The steering handle of a lift assist must come off its clamp frame for transport and repair. This piece is the joint at the root of the handle's arm.

Requirements, from the arm's axis:
- the arm is a 40 mm square tube of 6063 aluminium with a 3 mm wall and corners rounded to 5 mm, permanently joined to this piece;
- the frame offers a flat face reaching 40 mm to each side, 45 mm up and 40 mm down, crossed 37 mm up by the weld seam of the frame's top plate;
- M8 threads in the frame lie 28 mm to each side and 29 mm above and below;
- six 4 mm air tubes pass from the arm into the frame through its 25 mm hole on the axis;
- a person leaning on the handle puts 200 N on it, 450 mm out.

Yearly number: 150.

The arm is aluminium, so the flange is too, and 5052 welds well to 6063. A plate 76 mm square fits the frame's flat face. Its upper edge reaches 38 mm up, 1 mm past the weld seam, so the seam must be ground flush there before the frame is painted. The 25 mm hole in its middle matches the frame's, so the tubes meet no edge.

The screws sit at the corners, outside the tube. Their 13 mm heads keep over 7 mm from its corners, which leaves room for the weld.

Leaning gives 200 N x 0.45 m = 90 N m. Over 58 mm between the screw rows that is 1.55 kN on the upper pair, 9 mm beyond the tube's face. An 8 mm plate then sees 14,000 / 811 = 17 MPa, which is low even beside a weld. The outline is laser cut, the 9 mm screw holes are drilled in a jig, and the plate is painted with the arm.

The part in build123d (millimetres):

```python
"""Arm flange. Z is the arm's axis and Y is up; the frame lies against Z = 0, and the arm is welded to the other face."""

from math import acos, radians, sin, tan
from build123d import *

FLANGE_W = 76
FLANGE_T = 8
HOSE_HOLE = 25
FLANGE_SCREWS = [(i * 28, j * 29) for i in (-1, 1) for j in (-1, 1)]
BASE = (Align.CENTER, Align.CENTER, Align.MIN)
CUT = Mode.SUBTRACT
UP = (0, 0, 1)
DOWN = (0, 0, -1)
POINT = tan(radians(31)) / 2  # a drill's point, in diameters


def on(point, way=UP, x=None):
    """The place at a point whose Z looks along way."""
    return Plane(origin=point, x_dir=x, z_dir=way).location


def peg(point, way, d, length, mode=Mode.ADD):
    with Locations(on(point, way)):
        Cylinder(d / 2, length, align=BASE, mode=mode)


def outline(points, plane=Plane.XY):
    """A polygon as a sketch; a third number rounds that corner."""
    corners = [Vector(p[0], p[1]) for p in points]
    if sum(a.cross(b).Z for a, b in zip(corners, corners[1:] + corners[:1])) < 0:
        return outline(points[::-1], plane)
    arcs = []
    for point, before, here, after in zip(points, corners[-1:] + corners[:-1], corners, corners[1:] + corners[:1]):
        back, ahead, radius = (before - here).normalized(), (after - here).normalized(), point[2] if len(point) > 2 else 0
        half = acos(max(-1, back.dot(ahead))) / 2
        crown = here + (back + ahead).normalized() * (radius / sin(half) - radius) if radius else None
        arcs.append((here + back * (radius / tan(half)), crown, here + ahead * (radius / tan(half))))
    edges = []
    for arc, following in zip(arcs, arcs[1:] + arcs[:1]):
        if arc[1] is not None:
            edges.append(Edge.make_three_point_arc(*arc))
        if (following[0] - arc[2]).length > 1e-6:
            edges.append(Edge.make_line(arc[2], following[0]))
    return Sketch([plane * Face(Wire(edges))])


def rounded(w, h, r, plane=Plane.XY):
    with BuildSketch(plane) as sketch:
        RectangleRounded(w, h, r)
    return sketch.sketch


def plain(at, along, d, depth, **more):
    return dict(at=at, along=along, d=d, depth=depth, **more)


def drill(holes):
    """Cuts drilled holes with their points, threads, reamed seats and countersinks."""
    for hole in holes:
        r, depth = hole.get("ream", hole["d"]) / 2, hole["depth"]
        mouth = [(r, 0)]
        if "tap" in hole:
            mouth = [(hole["tap"] / 2, 0), (hole["tap"] / 2, hole["tap_depth"]), (r, hole["tap_depth"])]
        if "countersink" in hole:
            mouth = [(hole["countersink"] / 2, 0), (r, hole["countersink"] / 2 - r)]
        section = outline([(0, 0), *mouth, (r, depth), (0, depth + POINT * hole["d"])], Plane.XZ)
        revolve(on(hole["at"], hole["along"]) * section, Axis(hole["at"], hole["along"]), mode=CUT)


FLANGE_HOLES = [plain((x, y, FLANGE_T), DOWN, 9, FLANGE_T + 1) for x, y in FLANGE_SCREWS]
shape = rounded(FLANGE_W, FLANGE_W, 6)
t = FLANGE_T
cut_holes = [(0, 0, HOSE_HOLE)]
holes = FLANGE_HOLES

with BuildPart() as plate:
    extrude(shape, t, dir=UP)
    for x, y, d in cut_holes:
        peg((x, y, 0), UP, d, t, CUT)
    drill(holes)

result = plate.part
```
